Two uprights carry the trays and the screen head of a restaurant robot; 200 a year. Heights are from the top of the base plate. "Front" is the direction of travel.

- Base plate: two 9 mm holes, 30 mm apart from front to back, screwed from below.
- A tie to the upper chassis plate: two M5 screws, 30 mm apart, at 200 on the inner side.
- Tray brackets on the inner side: two M5 screws each, 30 mm apart, at 437.5, 666.5 and 895.5. They carry 25 N each.
- Covers are held by pairs of M5 screws, 30 mm apart: at 43 and 231 on the outer side, at 268 and 1,020.5 on the inner side.
- The arch rests on top, at 1,031, with two more 9 mm holes, 30 mm apart.
- A light strip, 8 mm wide, runs up the front. Two 4 mm cables, or three of 2.5 mm, run up the back, hidden, and are laid in from outside.
- Hard stops bend the post from front to back with about 13 N m.
- Drinks get spilt on it.

Everything here is 30 mm apart or wants a groove, which is what slotted construction profile offers. A 30 x 60 mm section in 6063 has two slots, 30 mm apart, on each broad side and one on each narrow side. A plain tube would need drilling for every bracket and a separate duct for the cables.

The 60 mm side lies along the direction of travel, so the section is deepest where stops bend it. The front slot takes the light strip and the rear one the cables, both through an 8.2 mm mouth. Brackets clamp to slot nuts on the inner side, so tray heights need no machining and can still be adjusted.

The only machining is to saw it to 1,031 mm and tap the two core holes M8, 20 mm deep, at both ends, for base plate and arch. Powder coating gives faces that wipe clean, but the slots don't: drink runs in behind their lips, where no cloth reaches, and down into the chassis. The four side slots therefore need flush clip-in strips between the brackets, and rubber plugs at about 300, where the post passes the deck. The front slot needs a translucent strip over the lights, and the rear one a strip that hides the cables.

CAD program (FreeCAD, mm):

```python
"""Post. Stands on the base plate and is tied to the upper one"""

import FreeCAD as App
import Part
from FreeCAD import Vector
import math

PLATE_Z = 42
PLATE_T = 3
PLATE_TOP = PLATE_Z + PLATE_T
PROFILE = (30, 60)
PROFILE_CORNER = 2
SLOT_Y = 15
SLOT_MOUTH, SLOT_LIP, SLOT_WIDE, SLOT_SIDE, SLOT_DEEP, CORE_D = 8.2, 2.2, 16.5, 5, 9, 6.8
POST_FACE = PROFILE[1] / 2
POST_TOP, POST_TAP = 1076, 20
SIDES = [App.Placement(Vector(), App.Rotation(Vector(0, 0, 1), angle)) for angle in (0, 180)]


def outline(*corners):
    """A face through corners (x, y) or (x, y, radius)."""
    points = [Vector(c[0], c[1], 0) for c in corners]
    starts, ends, arcs = [], [], []
    for i, (x, y, *radius) in enumerate(corners):
        point = points[i]
        if not radius:
            starts.append(point)
            ends.append(point)
            continue
        r = radius[0]
        back = (points[i - 1] - point).normalize()
        ahead = (points[(i + 1) % len(points)] - point).normalize()
        half_angle = back.getAngle(ahead) / 2
        reach = r / math.tan(half_angle)
        start, end = point + back * reach, point + ahead * reach
        middle = point + (back + ahead).normalize() * (r / math.sin(half_angle) - r)
        starts.append(start)
        ends.append(end)
        arcs.append((i, Part.Arc(start, middle, end).toShape()))
    arcs = dict(arcs)
    edges = []
    for i in range(len(points)):
        if i in arcs:
            edges.append(arcs[i])
        edges.append(Part.makeLine(ends[i], starts[(i + 1) % len(points)]))
    return Part.Face(Part.Wire(edges))


def slot_outline():
    """One T-slot, from the face at y = 0 inward."""
    root = SLOT_WIDE / 2 - (SLOT_DEEP - SLOT_SIDE)
    half = [(SLOT_MOUTH / 2, 1), (SLOT_MOUTH / 2, -SLOT_LIP), (SLOT_WIDE / 2, -SLOT_LIP, 0.5), (SLOT_WIDE / 2, -SLOT_SIDE, 0.5), (root, -SLOT_DEEP, 0.5)]
    return outline(*half, *[(-x, *rest) for x, *rest in half[::-1]])


def profile_void():
    """The hollow in the middle of the profile."""
    quarter = [(12.8, 4.75, 0.8), (8.5, 4.75, 0.8), (4.25, 9, 0.8)]
    half = quarter + [(-x, y, r) for x, y, r in quarter[::-1]]
    return outline(*half, *[(-x, -y, r) for x, y, r in half])


def profile_bar(length):
    x, y = PROFILE[0] / 2, PROFILE[1] / 2
    blank = outline(*[(a, b, PROFILE_CORNER) for a, b in ((-x, -y), (x, -y), (x, y), (-x, y))])
    ends = [side * App.Placement(Vector(0, POST_FACE, 0), App.Rotation()) for side in SIDES]
    turn = App.Rotation(Vector(0, 0, 1), -90)
    flanks = [side * App.Placement(Vector(PROFILE[0] / 2, y, 0), turn) for side in SIDES for y in (SLOT_Y, -SLOT_Y)]
    along = Vector(0, 0, length)
    slot = slot_outline().extrude(along)
    hollows = [slot.transformed(place.toMatrix()) for place in ends + flanks]
    hollows.append(profile_void().extrude(along))
    hollows += [Part.makeCylinder(CORE_D / 2, length, Vector(0, y, 0)) for y in (SLOT_Y, -SLOT_Y)]
    bar = blank.extrude(along)
    for hollow in hollows:
        bar = bar.cut(hollow)
    return bar


def core_threads(length):
    """Both core holes at both ends of a length of profile."""
    return [Part.makeCylinder(8 / 2, POST_TAP, Vector(0, y, z)) for z in (0, length - POST_TAP) for y in (SLOT_Y, -SLOT_Y)]


length = POST_TOP - PLATE_TOP

bar = profile_bar(length)
for thread in core_threads(length):
    bar = bar.cut(thread)

result = bar
Part.show(result)
```
